A toy quadcopter wears a dummy antenna dome, 45 mm across, and this part holds it up and behind its seat on the upper shell. The seat is a flat recess of 11.5 x 13.5 mm; measured from its centre, rearward and up, it has a peg 3.4 mm in diameter and 2 mm high at -2.7 mm and a hole for a 2 mm tapping screw from below at +2.3 mm, while the dome's centre is at 24.5 mm and its mounting face at 17.2 mm height, with a 1.8 mm peg, 1.3 mm long, at 22.8 mm and a boss for a 2 mm screw from below at 28 mm. If the craft lands upside down, 20 N may press anywhere on the dome; 60,000 are made a year.

The stalk is a short cantilever that everyone sees from above, so its top stays closed and it is cored from below. It is moulded in ABS and drawn up and down.

The foot, 11 x 13 mm, drops into the recess. A blind hole takes the shell's peg and a cored pilot 6.1 mm deep takes the screw, so one screw is enough to stop it turning. The head is 3.8 mm thick, with a clearance hole and a small socket for the dome's peg.

Between them runs a raked beam about 9 mm wide. The groove leaves some 3 mm on top and at the sides, which avoids a thick section that would sink. Down in the recess, so wide a beam would strike the rounded corners at the rear, so it starts 1.3 mm above the seat and passes over the shell.

The worst load in bending is 20 N on the dome's rear rim. If beam and head were only 6.3 mm wide, with 1.8 mm of wall on top and 1.7 mm at the sides, 380 N mm over about 9 mm³ would give 42 MPa at the head's screw hole, 19 mm away. ABS yields near 40 MPa, so such a head is some 5% too weak and may crack there. In the grooved beam, 30 mm from the rim, 600 N mm over about 17 mm³ would give 35 MPa at its lower edges, which is close to yield.

On the dome's side rim, 22.5 mm out, the same 20 N twists the stalk with 450 N mm, of which 390 N mm act along the raked beam. Open below, the narrow beam would have only about 13 mm³ against twist, which gives 30 MPa in shear. ABS yields in shear near 23 MPa, so that beam is too weak as well.

Beam and head are therefore about 9 mm wide, with 3 mm of wall on top and at the sides. The head then bears 380 N mm over about 15 mm³, or 25 MPa. The beam bears 600 N mm over about 29 mm³, or 21 MPa, and in twist 390 N mm over about 39 mm³, or 10 MPa. The groove's ends add stress that these sums leave out, so the stalk must still be tested.

The model, in FreeCAD:

```python
"""Mushroom stalk. y runs rearward from the craft's centre, z up from the seam between its shells; the seat's centre is at y 19.5, z 37."""

import FreeCAD as App
import Part
from FreeCAD import Vector
from math import radians, sqrt, tan

DRAFT = 1  # degrees
STALK_W = 9
STALK = [(15, 39), (18.5, 42.5), (40.7, 54.2), (50.8, 54.2), (50.8, 50.4), (43.3, 50.4), (26.1, 39.5), (26.1, 38.3), (15, 38.3)]  # y, z of its side; the heel passes over the recess's corners
STALK_FOOT = (19.5, 11, 13, 37, 40.2)  # y, width, length, seat z, and z 1 mm below its top
STALK_KEY = (3.4, 2)  # diameter, height
STALK_KEY_Y, STALK_SCREW_Y, CAP_SCREW_Y, CAP_KEY_Y = 16.8, 21.8, 47.5, 42.3
PILOT_D = 1.6
CLEAR_D = 2.3


def holes(places, d, start, end):
    return [Part.makeCylinder(d / 2, end - start, Vector(x, y, start)) for x, y in places]


def pilots(places, mouth, floor):
    """Cored holes for screws that form their own thread; they have their size halfway down."""
    depth = floor - mouth
    change = depth / 2 * tan(radians(0.6))
    return [Part.makeCone(PILOT_D / 2 + change, PILOT_D / 2 - change, depth, Vector(x, y, mouth)) for x, y in places]


def plan(y, z, width, length, r):
    """The outline of a rounded rectangle, or of a slot if r is half its width."""
    a, b = width / 2, length / 2
    k = r * (1 - sqrt(0.5))

    def p(px, py):
        return Vector(px, y + py, z)

    right = Part.LineSegment(p(a, r - b), p(a, b - r))
    left = Part.LineSegment(p(-a, b - r), p(-a, r - b))
    if a - r < 1e-6:
        curves = [
            right,
            Part.Arc(p(a, b - r), p(0, b), p(-a, b - r)),
            left,
            Part.Arc(p(-a, r - b), p(0, -b), p(a, r - b)),
        ]
    else:
        curves = [
            right,
            Part.Arc(p(a, b - r), p(a - k, b - k), p(a - r, b)),
            Part.LineSegment(p(a - r, b), p(r - a, b)),
            Part.Arc(p(r - a, b), p(k - a, b - k), p(-a, b - r)),
            left,
            Part.Arc(p(-a, r - b), p(k - a, k - b), p(r - a, -b)),
            Part.LineSegment(p(r - a, -b), p(a - r, -b)),
            Part.Arc(p(a - r, -b), p(a - k, k - b), p(a, r - b)),
        ]
    return Part.Wire([curve.toShape() for curve in curves])


def drafted(y, width, length, r, root, tip, draft=DRAFT):
    """Extrudes a plan view from the height root, where it has its size, to tip."""
    inset = abs(tip - root) * tan(radians(draft))
    return Part.makeLoft([
        plan(y, root, width, length, r),
        plan(y, tip, width - 2 * inset, length - 2 * inset, r - inset),
    ], True, True)


def across(points, half):
    """Extrudes a side view to both sides."""
    side = Part.makePolygon([Vector(-half, y, z) for y, z in points + points[:1]])
    return Part.Face(side).extrude(Vector(2 * half, 0, 0))


def stalk_groove():
    """The groove that cores the stalk from below; it leaves walls of 3."""
    groove = across([(y, z - 3.4) for y, z in STALK[1:4]] + [(STALK[3][0], 30), (STALK[1][0], 30)], STALK_W)
    slot_w = STALK_W - 5.6
    return groove.common(drafted(32, slot_w, 15.4, slot_w / 2, 36, STALK[2][1], draft=1.5))


y, width, length, seat, top = STALK_FOOT
head = STALK[2][1]
stalk = across(STALK, STALK_W)
stalk = stalk.common(drafted(31.3, STALK_W + 0.3, 39, 2.5, seat, head, draft=1.2))
foot = drafted(y, width, length, 2, seat + 1.5, seat)  # drawn downward, as the heel overhangs it
stalk = stalk.fuse(foot).removeSplitter()
neck = Part.makeLoft([
    plan(y, seat + 1.5, width - 0.2, length - 0.2, 1.9),
    plan(y, top + 1, STALK_W + 0.4, length - 3.5, 1.9),
], True, True)
stalk = stalk.fuse(neck).removeSplitter()
stalk = stalk.cut(stalk_groove())
stalk = stalk.cut(
    holes([(0, STALK_KEY_Y)], STALK_KEY[0] + 0.2, seat, seat + STALK_KEY[1] + 0.4)
    + pilots([(0, STALK_SCREW_Y)], seat, seat + 6.1)
    + holes([(0, CAP_SCREW_Y)], CLEAR_D, STALK[4][1], head)
    + holes([(0, CAP_KEY_Y)], 2, head - 1.5, head)
)

result = stalk.removeSplitter()
Part.show(result)
```
